- Carries the tools of a glass cutter along a rail.
- Datum: z from the scoring wheel's tip, away from the glass; x along the rail, from the scoring head's axis, which the wheel trails by 1.5.
- Behind: two rail blocks at x ±41.25, z 137, each with four M5 threads on 36 x 32. A belt clamp at (-5, 217), four M5 on 60 x 38.
- In front: a scoring head, 45 mm wide, z 42 to 134, four M5 on 33 x 44 about z 80. A roller shelf, 65 mm wide, two M6 at x -85 ±10, z 165.5. A roller fork slides on the face below it.
- Also M5: valves (-85, 265 ±40); regulators (0 ±21, 290) and (-45 ±21, 355); sensor (-37.5, 75 ±20); hose arm, itself tapped (-110, 345 and 375); oiler, upper edge, x 10.
- Load: 1,180 N along z, 40 mm in front.
- 40 a year.

Everything meets on one flat face, so this is a plate: 10 mm 6061-T6, laser-cut, then drilled and tapped. Aluminium keeps the moving mass down, and anodising gives the fork a hard face to slide on.

The outline spans x -135 to 70 and z 30 to 395, just enough to reach every fitting; above z 175 its right side steps in to x 35.

The head covers part of the block screws. Those eight holes are therefore counterbored 5.5 mm deep, which sinks an M5 head below the face. Screws for the blocks, the belt clamp and the hose arm pass through clearance holes; everything else screws into threads in the plate.

The roller's 1,180 N acts 45 mm from the plate's middle, so it bends the plate by 53 N m. Over the roller shelf's 65 mm of width alone that is about 49 MPa, and 6061-T6 yields at some 275. The oiler's thread enters the upper edge, midway through the thickness.

CAD program (build123d, mm):

```python
"""Carriage plate. Lies on its back: x and y here are the carriage's x and z."""

from build123d import *

UP = (0, 0, 1)
RIGHT = (1, 0, 0)
BACK = (0, 1, 0)
BOTH = (1, -1)


def flat(w, h):
    return {"type": "rect", "w": w, "h": h}


def corners(across, along):
    return [(a * across / 2, b * along / 2) for a in BOTH for b in BOTH]


CLEAR = {3: 3.4, 4: 4.5, 5: 5.5, 6: 6.6, 8: 9, 10: 11, 12: 13.5, 16: 17.5, 20: 22}
BLOCK_HOLES = corners(36, 32)
BLOCK_PITCH = 82.5
CLAMP_CYLINDER = {"bore": 63, "stroke": 30, "side": 75.5, "length": 79, "holes": 56.5, "screw": 6, "rod": 16, "nose": 8, "thread": 10}
ROLLER_CYLINDER = {**CLAMP_CYLINDER, "bore": 50, "stroke": 25, "side": 65.5, "length": 70, "holes": 46.5}
SENSOR_SCREWS = (-20, 20)
RAIL_RISE, BELT_RISE = 137, 217
PLATE, PLATE_SPAN_X, PLATE_SPAN_Z = 10, (-135, 70), (30, 395)
PLATE_SHOULDER, PLATE_SINK = (35, 175), 5.5
PLATE_BLOCK_SCREWS = [(s * BLOCK_PITCH / 2 + x, RAIL_RISE + z) for s in BOTH for x, z in BLOCK_HOLES]
BELT_SCREWS = corners(60, 38)
BELT_GRIP_X = -5
VALVE_BLOCK_AT = (-85, 265)
VALVE_SCREWS = (-40, 40)
REGULATORS_AT = ((0, 290), (-45, 355))
REGULATOR_SCREWS = (-21, 21)
CONDUIT_X = -110
CONDUIT_RISE = 360
CONDUIT_SCREWS_Z = (CONDUIT_RISE - 15, CONDUIT_RISE + 15)
OILER_X, EDGE_SENSOR_AT = 10, (-37.5, 75)  # scoring runs toward -x, so the sensor meets each edge 39 before the wheels
HEAD_SCREWS = [(x, 80 + z) for x, z in corners(33, 44)]
ROLLER_X = -85
FORK_SPAN_Z = (15, 75)
SHELF_BAR = flat(25, 65)
SHELF_SCREWS = (-10, 10)
SHELF_Z = FORK_SPAN_Z[1] + ROLLER_CYLINDER["nose"] + ROLLER_CYLINDER["length"]
SHELF_MID = SHELF_Z + SHELF_BAR["w"] / 2
HANGING = (Align.CENTER, Align.CENTER, Align.MAX)


def at(x, y, z, way=UP):
    """A place whose z points that way."""
    return Plane((x, y, z), x_dir=BACK if way[0] else RIGHT, z_dir=way).location


def holes(d, depth, face, points):
    """Holes into a face that looks that way."""
    with Locations(*[at(*p, face) for p in points]):
        Cylinder(d / 2, depth, align=HANGING, mode=Mode.SUBTRACT)


(left, right), (low, high), (neck, shoulder) = PLATE_SPAN_X, PLATE_SPAN_Z, PLATE_SHOULDER
with BuildPart() as plate:
    with BuildSketch() as outline:
        Polygon((left, low), (right, low), (right, shoulder), (neck, shoulder), (neck, high), (left, high), align=None)
        fillet(outline.vertices(), 6)
    extrude(amount=PLATE)
    with Locations(*[(x, z, PLATE) for x, z in PLATE_BLOCK_SCREWS]):
        CounterBoreHole(CLEAR[5] / 2, 5, PLATE_SINK)
    with Locations(*[(BELT_GRIP_X + x, BELT_RISE + z) for x, z in BELT_SCREWS], *[(CONDUIT_X, z) for z in CONDUIT_SCREWS_Z]):
        Hole(CLEAR[5] / 2)
    with Locations(*HEAD_SCREWS, *[(VALVE_BLOCK_AT[0], VALVE_BLOCK_AT[1] + z) for z in VALVE_SCREWS],
                   *[(x + dx, z) for x, z in REGULATORS_AT for dx in REGULATOR_SCREWS],
                   *[(EDGE_SENSOR_AT[0], EDGE_SENSOR_AT[1] + z) for z in SENSOR_SCREWS]):
        Hole(5 / 2)
    with Locations(*[(ROLLER_X + x, SHELF_MID) for x in SHELF_SCREWS]):
        Hole(6 / 2)
    holes(5, 12, BACK, [(OILER_X, high, PLATE / 2)])

result = plate.part
```
